This is the lower half of an outdoor valve actuator's sealed, unearthed housing. Sizes are in mm from the output axis (x = y = 0) and the valve face (z = 0).

- It rests on a plate at z 16. M5 bolts at (80, ±69) pass through steel sleeves, 7 outside, from z 12 to 42.
- The cover meets it at z 73.5, on a rim from x -51 to 192 and y ±62. Six 3.9 screws: (-40, ±55.7), (60, ±65.5), (181, ±55.7). The cover holds a 2.4 gasket cord in a 3.2 groove, to be squeezed by a quarter.
- A gear unit, 141 x 93, stands at z 58 on 3.5 screws at (-18, ±51.5) and (80, ±51.5). Its 37 spigot reaches down to z 53.5.
- A 30 shaft passes through, with a 4.5 O-ring. Its hub turns below z 43, reaching 27 behind the axis, and 50 ahead and to each side.
- Two M20 x 1.5 glands enter from the rear at y ±30, z 42.5.
- Load: 30 N m from unit to bolts. IP67, -20 to +50 °C.
- 20,000 a year.

Polypropylene resists wash-down, insulates and moulds in one piece, with 3 mm walls and 1.5° of draft. It must be an impact copolymer with a UV stabiliser: plain homopolymer turns brittle near 0 °C, and in sunlight. A tongue 1.4 mm high enters the cover's 3.2 mm groove and leaves 1.8 mm for the cord: a quarter of squeeze. The screw columns stand outside that line.

The front floor is raised to z 44, which clears the hub by 1 mm. Round the shaft a 43 mm boss leaves a 3.6 mm gap for the 4.5 mm O-ring, and the unit's spigot closes it from above.

The torque leaves as 30 / 0.138 = 217 N at each bolt. Each ear is hollow, with a tube for its sleeve and a web from the tube to the ear's wall. The tubes are bored to 6.9 mm, so the 7 mm sleeves press in and carry the bolts' pull, which the plastic would creep under.

Slides form the 27 mm gland pads, and their threads are tapped afterwards.

The part in CadQuery (millimetres):

```python
"""Base."""

import math
import cadquery as cq

DRAFT = 1
RIB_DRAFT = 0.6
SHUT_OFF = 4  # lean of the steps on which a mould's halves close
LEAD_IN = 0.5
FRONT, REAR, HALF_WIDTH = -51, 192, 62
MIDDLE = (FRONT + REAR) / 2
FLAT_HALF = 35  # flat middle of the ends
FACET = 6  # the corners stand back by this
NOTCH_X, NOTCH_Y = -33.5, 49.5  # recess for each corner screw, at the flange
CORNER_SCREW = (-40, 55.7)
SIDE_SCREW = (60, 65.5)
COLUMN_D, COLUMN_BLEND = 13, 2.5
COLUMN_CORE_D, COLUMN_CORE_X = 2.8, 3.7  # two pins core the root of each side column
COVER_SCREWS = [(x, side * y) for side in (-1, 1) for x, y in (CORNER_SCREW, SIDE_SCREW, (2 * MIDDLE - CORNER_SCREW[0], CORNER_SCREW[1]))]
COVER_SCREW_D, COVER_SCREW_L = 3.9, 22
WALL = 3
WALL_DRAFT = 1.5
SEAM = 73.5
LOOP_WIDTH, LOOP_OUT = 15, 5  # loop for a lead seal at the rear
FLANGE = 6
HOOD_INSET = 3
NOTCH_R = 3.5
SEAL_INSET = 2.5  # middle of the gasket, from the rim
TONGUE_WIDTH, TONGUE_HEIGHT = 1.4, 1.4  # squeezes the gasket by a quarter
PLATE_HEIGHT = 16
NOSE_Z, NOSE_END = 44, 28
TAIL_Z = 29  # underside of the tub's rear wall
EDGE_Y, EDGE_Z, EDGE_FALL = 61, 51, 4  # slanting lower edge of the sides: its y, z at the front corner, degrees
BEVEL = 15  # of the tub's underside, degrees
KEEL_HALF = 33
TUB_EDGE_R = 1.5
SUMP_INSET, SUMP_START, SUMP_BEVEL = 5, 85, 12
EAR_TIP_Y, EAR_TIP, EAR_ROOT, EAR_FALL = 80, 32, 51, 11  # lengths at the tip and at the keel; degrees outward
EAR_WALL = 1.9
EAR_BOLTS = [(80, -69), (80, 69)]
EAR_HOLE_D, EAR_PAD_Z = 5.3, 42
LIMITER_BORE = 6.9
SLOT_Y, SLOT_LENGTH, SLOT_WIDTH = 75.8, 28, 3.2
SLOT_NIB_D, SLOT_NIB_PITCH = 1.6, 16  # two ribs on the slot's outer wall grip the strap
PANEL_LENGTH = 51  # the wall above each ear leans the other way
GLAND_Y, GLAND_Z, GLAND_PAD_D, GLAND_PAD_X = 30, 42.5, 27, 195
GLAND_THREAD = 20
GLAND_BOSS_X = 186.5
SEAL_BOSS_D, SEAL_BOSS_TOP, SEAL_SEAT_Z = 43, 56, 47.8
SHAFT_SEAL_GAP = 3.6
JOURNAL_PLAY = 0.9
UNIT_SCREWS = [(x, side * 51.5) for x in (-18, 80) for side in (-1, 1)]
UNIT_SCREW_D, UNIT_SCREW_L = 3.5, 13
RIB = 1.8
SUMP_RIBS = (110, 135, 160)
REAR_CORES = [(52.8, 4.4, PLATE_HEIGHT), (58.2, 2.4, TAIL_Z)]  # y, width, mouth: one each side of the sump's wall
REAR_CORE_X, REAR_CORE_LENGTH = 179.3, 8
PLATE_GATE = (47, 0)
GATE_RELIEF_D, GATE_RELIEF = 9, 0.7  # dimple in the underside for the vestige of the plate's gate
JOURNAL_D = 30
CASE_Z = 58
LUG_HEIGHT = 5


def level(z):
    return cq.Workplane("XY", origin=(0, 0, z))


def tan(degrees):
    return math.tan(math.radians(degrees))


def pilot(screw):
    """Cored hole for a thread-forming screw."""
    return round(0.8 * screw, 1)


def drafted(outline, z, height, angle=DRAFT):
    """Extrudes a convex outline from z; its sides lean in by angle as they leave it."""
    return level(z).polyline(outline).close().extrude(height, taper=angle)


def flared(places, length, width, z, depth, angle=RIB_DRAFT):
    """Rectangular blocks, length by width at their top z, that widen downward."""
    grow = 2 * depth * tan(angle)
    return level(z - depth).pushPoints(places).rect(length + grow, width + grow).extrude(depth, taper=angle)


def pegs(places, d, start, end, angle=RIB_DRAFT):
    """Round bosses or cored holes along z: d across at start, narrower toward end."""
    length = abs(end - start)
    return cq.Workplane("XY").newObject(
        [
            cq.Solid.makeCone(d / 2, d / 2 - length * tan(angle), length, cq.Vector(x, y, start), cq.Vector(0, 0, end - start))
            for x, y in places
        ]
    )


def mouths(places, d, z, way=-1, size=LEAD_IN):
    """Lead-in chamfers on holes that run from z the given way."""
    return pegs(places, d + 2 * size, z, z + way * (size + 0.2), 45)


def both_sides(half):
    """An outline from its +y half, given from rear to front."""
    return [*half, *[(x, -y) for x, y in reversed(half)]]


def both_ends(quarter):
    """The housing's outline from its front +y quarter, given from the side to the end."""
    return both_sides([*[(2 * MIDDLE - x, y) for x, y in reversed(quarter)], *quarter])


def rim_outline(inset=0):
    lean = FACET / (HALF_WIDTH - FLAT_HALF)
    knee = FLAT_HALF - inset * math.tan(math.atan(lean) / 2)
    return both_ends([(FRONT + inset + (HALF_WIDTH - inset - knee) * lean, HALF_WIDTH - inset), (FRONT + inset, knee)])


def hood_outline(inset):
    """The rim's outline, led inside the four corner screws."""
    lean = FACET / (HALF_WIDTH - FLAT_HALF)
    knee = FLAT_HALF - inset * math.tan(math.atan(lean) / 2)
    x, y = NOTCH_X + inset - HOOD_INSET, NOTCH_Y - inset + HOOD_INSET
    return both_ends([(x, HALF_WIDTH - inset), (x, y), (FRONT + inset + (y - knee) * lean, y), (FRONT + inset, knee)])


def seal_line(outward, z):
    """The gasket's path, or a line beside it."""
    convex, concave, knee = 2.2 + outward, NOTCH_R - outward, 10 + outward
    quarter = [convex, concave, convex, knee]
    radii = 2 * (quarter[::-1] + quarter)
    points = [cq.Vector(x, y) for x, y in hood_outline(SEAL_INSET - outward)]
    bends = []
    for i, (corner, radius) in enumerate(zip(points, radii)):
        back = (points[i - 1] - corner).normalized()
        ahead = (points[(i + 1) % len(points)] - corner).normalized()
        reach = radius / math.tan(back.getAngle(ahead) / 2)
        bends.append((corner + back * reach, corner + ahead * reach))
    line = level(z).moveTo(bends[-1][1].x, bends[-1][1].y)
    for start, end in bends:
        line = line.lineTo(start.x, start.y).tangentArcPoint((end.x, end.y), relative=False)
    return line.close().val()


def seal_block(outward, z, height, angle):
    """Fills a line beside the gasket's path; the sides lean in by angle as they leave z."""
    far = outward - abs(height) * tan(angle)
    return cq.Workplane(obj=cq.Solid.makeLoft([seal_line(outward, z), seal_line(far, z + height)], True))


def slope(point, to_rear=0, outward=0, side=1):
    """A plane through point that falls by degrees toward +x and toward the side."""
    return cq.Plane((point[0], side * point[1], point[2]), normal=(tan(to_rear), side * tan(outward), 1))


def over(plane):
    """All the room on the side to which a plane's normal points."""
    return cq.Workplane(plane).box(900, 900, 300, centered=(True, True, False))


def creases(body):
    """A flat-faced body's edges where its faces meet at over 30 degrees."""
    faces = body.faces().vals()

    def bend(edge):
        a, b = [face.normalAt() for face in faces if any(edge.isSame(other) for other in face.Edges())]
        return math.degrees(a.getAngle(b))

    return body.edges().filter(lambda edge: bend(edge) > 30)


def seal_loop(z, rise, run):
    """Half of the loop at the rear: a wedge from the seam with a window through it."""
    return (
        level(SEAM)
        .moveTo(REAR + (LOOP_OUT - run) / 2, 0)
        .rect(LOOP_OUT + run, LOOP_WIDTH)
        .extrude(z - SEAM, taper=DRAFT)
        .cut(over(cq.Plane((REAR + LOOP_OUT, 0, SEAM + rise), normal=(1, 0, math.copysign(0.9, rise)))))
        .cut(flared([(REAR + 1.7, 0)], 2.4, LOOP_WIDTH - 5, SEAM, SEAM - z, DRAFT))
    )


def edge_plane(side, lift=0, outward=-BEVEL):
    """Planes that hinge on the slanting lower edge of a side wall."""
    return slope((FRONT + FACET, EDGE_Y, EDGE_Z + lift), EDGE_FALL, outward, side)


def ear_top(side, drop=0):
    return edge_plane(side, 0.3 - drop, EAR_FALL)


def wing(side, inset=0, near=KEEL_HALF - 2 * WALL):
    """Outline of an ear, from the keel outward."""
    lean = (EAR_ROOT - EAR_TIP) / 2 / (EAR_TIP_Y - KEEL_HALF)
    half = lambda y: EAR_TIP / 2 + (EAR_TIP_Y - y) * lean - inset * math.hypot(1, lean)
    far = EAR_TIP_Y - inset
    return [(MIDDLE + side * way * half(y), side * y) for way, y in ((-1, near), (1, near), (1, far), (-1, far))]


def tub(wall):
    """The base's body without its ears, less a wall all round."""
    upper = drafted(rim_outline(wall), SEAM, TAIL_Z + wall - SEAM, WALL_DRAFT)
    for side in (-1, 1):
        upper = upper.intersect(over(edge_plane(side, wall)))
    if not wall:
        upper = (
            creases(upper)
            .filter(lambda edge: edge.BoundingBox().zmin < SEAM - 1 and edge.Center().x > FRONT + 3)
            .fillet(TUB_EDGE_R)
        )
    # raised nose
    nose_x, nose_top = MIDDLE - EAR_TIP / 2 + 4, NOSE_Z + wall
    upper = upper.cut(
        cq.Workplane("XZ")
        .polyline([(nose_x, nose_top), (nose_x + NOSE_Z * tan(WALL_DRAFT), wall), (-REAR, wall), (-REAR, nose_top)])
        .close()
        .extrude(2 * HALF_WIDTH, both=True)
    )

    top = NOSE_Z + wall + 1
    height = PLATE_HEIGHT + wall - top
    rear = [(x + (SUMP_INSET - HOOD_INSET), y) for x, y in rim_outline(SUMP_INSET + wall)[:2]]
    keel = KEEL_HALF - wall / 2
    sump = drafted(both_sides([*rear, (SUMP_START, rear[1][1])]), top, height, WALL_DRAFT).union(
        drafted(both_sides([(2 * SUMP_START, keel), (NOSE_END + wall, keel)]), top, height, WALL_DRAFT)
    )
    for side in (-1, 1):
        sump = sump.intersect(over(slope((0, KEEL_HALF, PLATE_HEIGHT + wall), 0, -SUMP_BEVEL, side)))
    if not wall:
        sump = (
            creases(sump)
            .filter(lambda edge: edge.BoundingBox().zmin < top - 1)
            .filter(lambda edge: abs(edge.Center().x - SUMP_START) > WALL and edge.Center().z > PLATE_HEIGHT + 0.1)
            .fillet(TUB_EDGE_R)
        )
    return upper.union(sump)


def base_room():
    """The room inside the base, between the corner columns; the nose's floor runs on over the ears."""
    room = seal_block(-TONGUE_WIDTH / 2, SEAM, PLATE_HEIGHT - SEAM, RIB_DRAFT).intersect(tub(WALL))
    grow = NOSE_Z * tan(WALL_DRAFT)
    root, tip = wing(1, -0.2 - grow, KEEL_HALF - WALL - grow)[1:3]
    shelf = drafted([root, tip, (NOSE_END, tip[1]), (NOSE_END, root[1])], WALL, NOSE_Z, WALL_DRAFT)
    return room.cut(shelf).cut(shelf.mirror("XZ"))


def ear(side):
    outline = cq.Wire.makePolygon([cq.Vector(x, y) for x, y in wing(side, -0.2)], close=True)
    plan = cq.Sketch().face(outline).vertices(">Y" if side > 0 else "<Y").fillet(TUB_EDGE_R + 0.5)
    return (
        level(SEAM - 20)
        .placeSketch(plan)
        .extrude(PLATE_HEIGHT + 20 - SEAM, taper=DRAFT)
        .cut(over(ear_top(side)))
    )


def wall_panel(side):
    """The side wall above an ear, with its screw column."""
    panel = (
        level(SEAM)
        .moveTo(MIDDLE, side * HALF_WIDTH)
        .rect(PANEL_LENGTH, 4)
        .extrude(PLATE_HEIGHT - SEAM, taper=WALL_DRAFT)
    )
    for way in (-1, 1):  # the parting line steps down along its ends
        panel = panel.cut(over(cq.Plane((MIDDLE + way * PANEL_LENGTH / 2, 0, SEAM), normal=(way, 0, -tan(SHUT_OFF)))))
    panel = panel.cut(over(cq.Plane((0, side * HALF_WIDTH, SEAM), normal=(0, side, tan(RIB_DRAFT)))))
    height = SEAM - (NOSE_Z - 4)
    grow = 2 * height * tan(RIB_DRAFT)
    column = (
        level(NOSE_Z - 4)
        .pushPoints([(SIDE_SCREW[0], side * (SIDE_SCREW[1] - COLUMN_D / 2))])
        .slot2D(2 * COLUMN_D + grow, COLUMN_D + grow, 90)
        .extrude(height, taper=RIB_DRAFT)
    )
    return (
        panel.union(column)
        .intersect(over(ear_top(side)))
        .edges()
        .filter(lambda edge: abs(edge.Center().x - SIDE_SCREW[0]) < COLUMN_D / 2 + 1)
        .filter(lambda edge: HALF_WIDTH + 0.01 < abs(edge.Center().y) < HALF_WIDTH + 1)
        .fillet(COLUMN_BLEND)
    )


def ear_hollow(side):
    """The room under an ear, up to the shelf inside the base and the ear's sloping top."""
    hollow = drafted(wing(side, EAR_WALL + 0.4, KEEL_HALF - 0.5), PLATE_HEIGHT, NOSE_Z - PLATE_HEIGHT, RIB_DRAFT)
    roof = (
        level(NOSE_Z)
        .moveTo(MIDDLE, side * (HALF_WIDTH - WALL - 1 + EAR_TIP / 2))
        .rect(2 * EAR_ROOT, EAR_TIP)
        .extrude(-12, taper=DRAFT)
        .intersect(over(ear_top(side, WALL)))
    )
    return hollow.cut(roof)


def gland_boss(side):
    length = GLAND_PAD_X - GLAND_BOSS_X
    return cq.Workplane(
        obj=cq.Solid.makeCone(
            GLAND_PAD_D / 2 + length * tan(DRAFT),
            GLAND_PAD_D / 2,
            length,
            cq.Vector(GLAND_BOSS_X, side * GLAND_Y, GLAND_Z),
            cq.Vector(1, 0, 0),
        )
    )


floor = NOSE_Z + WALL
base = tub(0)
for side in (-1, 1):
    base = base.union(ear(side)).union(wall_panel(side)).union(gland_boss(side))
base = base.union(seal_loop(SEAM - 7, -1.5, 2))
base = base.cut(base_room())

# tongue that presses the gasket
tongue = seal_block(TONGUE_WIDTH / 2, SEAM, TONGUE_HEIGHT, 3).cut(seal_block(-TONGUE_WIDTH / 2, SEAM, TONGUE_HEIGHT, -3))
base = base.union(tongue)

# ears: hollow from below, with a tube for the bolt and a slot for a strap
for side in (-1, 1):
    base = base.cut(ear_hollow(side))
base = base.union(pegs(EAR_BOLTS, EAR_HOLE_D + 5, EAR_PAD_Z - 3, PLATE_HEIGHT))
# a web passes the reaction torque from each tube to the ear's wall
base = base.union(
    level(EAR_PAD_Z - 4)
    .pushPoints([(x + 5.3, y) for x, y in EAR_BOLTS])
    .rect(4, 5)
    .extrude(PLATE_HEIGHT + 4 - EAR_PAD_Z, taper=RIB_DRAFT)
)
base = base.union(pegs(EAR_BOLTS, EAR_HOLE_D + 5.4, EAR_PAD_Z - 3, EAR_PAD_Z, DRAFT))
base = base.cut(pegs(EAR_BOLTS, EAR_HOLE_D + 5.2, EAR_PAD_Z, EAR_PAD_Z + 3, -10))
base = base.cut(level(PLATE_HEIGHT).pushPoints(EAR_BOLTS).circle(LIMITER_BORE / 2).extrude(EAR_PAD_Z - PLATE_HEIGHT))
base = base.cut(mouths(EAR_BOLTS, LIMITER_BORE, PLATE_HEIGHT, 1, 0.3))
slot_plan = (
    cq.Sketch()
    .push([(MIDDLE, -SLOT_Y), (MIDDLE, SLOT_Y)])
    .rect(SLOT_LENGTH, SLOT_WIDTH)
    .reset()
    .vertices()
    .fillet(1)
)
nibs = [(MIDDLE + way * SLOT_NIB_PITCH / 2, side * (SLOT_Y + SLOT_WIDTH / 2 + 0.3)) for way in (-1, 1) for side in (-1, 1)]
slots = (
    level(EAR_PAD_Z + 1)
    .placeSketch(slot_plan)
    .extrude(-8.5, taper=RIB_DRAFT)
    .cut(pegs(nibs, SLOT_NIB_D, EAR_PAD_Z + 1, EAR_PAD_Z - 7.5, -RIB_DRAFT))
)
base = base.cut(slots)

# cover screws: pilots from above, the rest of each column cored from below
screw_end = SEAM + FLANGE - COVER_SCREW_L - 1
base = base.cut(pegs(COVER_SCREWS, pilot(COVER_SCREW_D) + 0.1, SEAM, screw_end))
base = base.cut(mouths(COVER_SCREWS, pilot(COVER_SCREW_D) + 0.1, SEAM))
base = base.cut(pegs([at for at in COVER_SCREWS if at[0] < MIDDLE], 7.5, TAIL_Z + 3, screw_end - 2))
column_cores = [(SIDE_SCREW[0] + way * COLUMN_CORE_X, side * HALF_WIDTH) for way in (-1, 1) for side in (-1, 1)]
base = base.cut(pegs(column_cores, COLUMN_CORE_D, SEAM, screw_end))
for y, width, start in REAR_CORES:
    base = base.cut(
        level(start)
        .pushPoints([(REAR_CORE_X, side * y) for side in (-1, 1)])
        .slot2D(REAR_CORE_LENGTH, width)
        .extrude(screw_end - 2 - start, taper=RIB_DRAFT)
    )

# bearing and seal seat of the hollow shaft
base = base.union(pegs([(0, 0)], SEAL_BOSS_D, floor, SEAL_BOSS_TOP))
base = base.cut(pegs([(0, 0)], JOURNAL_D + JOURNAL_PLAY, NOSE_Z, SEAL_SEAT_Z))
base = base.cut(pegs([(0, 0)], JOURNAL_D + 2 * SHAFT_SEAL_GAP + 0.13, SEAL_BOSS_TOP, SEAL_SEAT_Z))
base = base.cut(mouths([(0, 0)], JOURNAL_D + JOURNAL_PLAY, NOSE_Z, 1))
base = base.cut(mouths([(0, 0)], JOURNAL_D + 2 * SHAFT_SEAL_GAP + 0.13, SEAL_BOSS_TOP))

# bosses of the inner unit, tied to the walls, and ribs in the sump
ties = [(x, y + math.copysign(4.5, y)) for x, y in UNIT_SCREWS]
base = base.union(flared(ties, RIB, 7, CASE_Z - 2, 6.2))
for x, y in UNIT_SCREWS:
    base = base.union(pegs([(x, y)], 2.4 * UNIT_SCREW_D, floor + (1.5 if x < 0 else 0), CASE_Z))
base = base.union(flared([at for at in ties if at[0] > 0], RIB + 0.13, 7.13, floor + 3, 4))
base = base.cut(pegs(UNIT_SCREWS, pilot(UNIT_SCREW_D), CASE_Z, CASE_Z + LUG_HEIGHT - UNIT_SCREW_L - 0.8))
base = base.cut(mouths(UNIT_SCREWS, pilot(UNIT_SCREW_D), CASE_Z))
sump_ribs = (
    level(PLATE_HEIGHT + WALL - 1)
    .pushPoints([(x, 0) for x in SUMP_RIBS])
    .rect(RIB, 2 * HALF_WIDTH)
    .extrude(8, taper=RIB_DRAFT)
    .intersect(tub(WALL / 2))
)
base = base.union(sump_ribs)
base = base.cut(pegs([PLATE_GATE], GATE_RELIEF_D, PLATE_HEIGHT, PLATE_HEIGHT + GATE_RELIEF, 45))

# M20 x 1.5 for the cable glands
base = base.cut(
    cq.Workplane("YZ", origin=(GLAND_BOSS_X - 3, 0, 0))
    .pushPoints([(-GLAND_Y, GLAND_Z), (GLAND_Y, GLAND_Z)])
    .circle(GLAND_THREAD / 2)
    .extrude(GLAND_PAD_X - GLAND_BOSS_X + 3)
)

result = base
```
